A dummy car inlet for a charging robot needs a housing on top of two posts. Measure from the posts' tops and from the housing's front face. The posts are 45 mm square, stand 90 mm to each side and 44 mm behind the front, and each has an M8 thread on its axis. The inlet's centre is 63 mm up. Its nose is 69 mm round, with a tab 52 mm wide that reaches 51 mm above the centre.

Its 84 x 76 mm flange lies 14 mm behind the front and has screw holes at ±34 and ±30 mm; its body reaches 50 mm back. The robot pushes it rearward with 100 N, many times an hour. A separate lid closes the rear. Keep within 260 x 150 x 100 mm, for indoor use. We build 100 a year.

The housing is a box, 236 mm wide, 130 high and 80 deep, open at the rear so that inlet and post screws can be fitted from there. It is printed in PETG with the front face on the bed, and the walls grow up from it.

The front wall is 5 mm thick, with an opening 0.3 mm larger than the inlet all round. Four bosses, 8 mm across, run back to 14 mm and meet the inlet's flange. The plug pushes the flange away from them, so the tapping screws carry the load: 100 / 4 = 25 N each, with about 9 mm of grip. They are the part to watch after long use.

The floor is 10 mm thick, because both M8 button-head screws clamp through it. Their heads lie inside the box, so the roof has a 6.2 mm hole over each, through which a long 5 mm key reaches down. Four 9 mm posts run from front to rear and take the lid's screws.

CAD program (build123d, mm):

```python
"""Inlet block. The posts' tops lie at z = 301 and the front face at x = 0; the rear is toward -x."""

from types import SimpleNamespace as Sizes
from build123d import *

METRIC = {2: Sizes(pitch=0.4, core=1.6, clear=2.4, head=3.8), 3: Sizes(pitch=0.5, core=2.5, clear=3.4, head=5.5), 4: Sizes(pitch=0.7, core=3.3, clear=4.5, head=7),
          5: Sizes(pitch=0.8, core=4.2, clear=5.5, head=8.5), 6: Sizes(pitch=1, core=5, clear=6.6, head=10), 8: Sizes(pitch=1.25, core=6.8, clear=9, head=13)}
STAND = Sizes(at=(-625, 16), foot=(85, 264, 20), socket=4, post=45, posts=(-44, 90), block=(80, 236, 301, 431), hump=(22, 130), lid=2, wall=5, floor=10, inlet=364, key_hole=6.2)
INLET = Sizes(d=69, tab=(52, 51), deep=35, proud=3, seat=14, flange=(84, 76), screws=(68, 60))


def frame(origin, x, z):
    return Location(Plane(origin, x_dir=x, z_dir=z))


FLIP = Rot(180, 0, 0)


def pin(d, low, high):
    return Solid.make_cylinder(d / 2, high - low, Plane.XY.offset(low))


def cut(tool, places):
    """Takes the tool out of the part being built at each place."""
    if places:
        add([place * tool for place in places], mode=Mode.SUBTRACT)


def on(points, z=0, turn=Location()):
    return [Pos(x, y, z) * turn for x, y in points]


POSTS = [(STAND.posts[0], way * STAND.posts[1]) for way in (1, -1)]
INLET_AT = Pos(0, 0, STAND.inlet) * frame((0, 0, 0), (0, -1, 0), (1, 0, 0))  # z out of the face, y down
INLET_SCREWS = [(x * INLET.screws[0] / 2, y * INLET.screws[1] / 2) for x in (1, -1) for y in (1, -1)]
BACK_SCREWS = [(y * (STAND.hump[1] / 2 - 8), z) for y in (1, -1) for z in (STAND.block[2] + STAND.floor + 2, STAND.block[3] - STAND.wall - 2)]


def inlet_outline(grow=0):
    with BuildSketch(mode=Mode.PRIVATE) as outline:
        Circle(INLET.d / 2 + grow)
        RectangleRounded(INLET.tab[0] + 2 * grow, INLET.tab[1] + grow, 6 + grow, align=(Align.CENTER, Align.MAX))
    return outline.sketch


(deep, wide, low, high), s = STAND.block, STAND
with BuildPart() as block:
    with BuildSketch(Plane.XY.offset(low)):
        RectangleRounded(deep, wide, 6, align=(Align.MAX, Align.CENTER))
    extrude(amount=high - low)
    fillet(block.faces().sort_by(Axis.Z)[-1].edges(), 3)
    with Locations((-s.wall, 0, low + s.floor)):
        Box(deep, wide - 2 * s.wall - 4, high - low - s.floor - s.wall, align=(Align.MAX, Align.CENTER, Align.MIN), mode=Mode.SUBTRACT)
    posts = [Pos(-deep, y, z) * Rot(0, -90, 0) for y, z in BACK_SCREWS]
    add([place * pin(9, 1 - deep, 0) for place in posts])
    cut(pin(2.3, -13, 0), posts)
    bosses = [INLET_AT * place for place in on(INLET_SCREWS, -INLET.seat, FLIP)]
    add([place * pin(8, 1 - INLET.seat, 0) for place in bosses])
    cut(pin(2.3, -11, 0), bosses)
    cut(extrude(inlet_outline(0.3), amount=-INLET.seat, mode=Mode.PRIVATE), [INLET_AT])
    cut(pin(METRIC[8].clear, low, low + s.floor) + pin(s.key_hole, high - s.wall, high), on(POSTS))

result = block.part
```
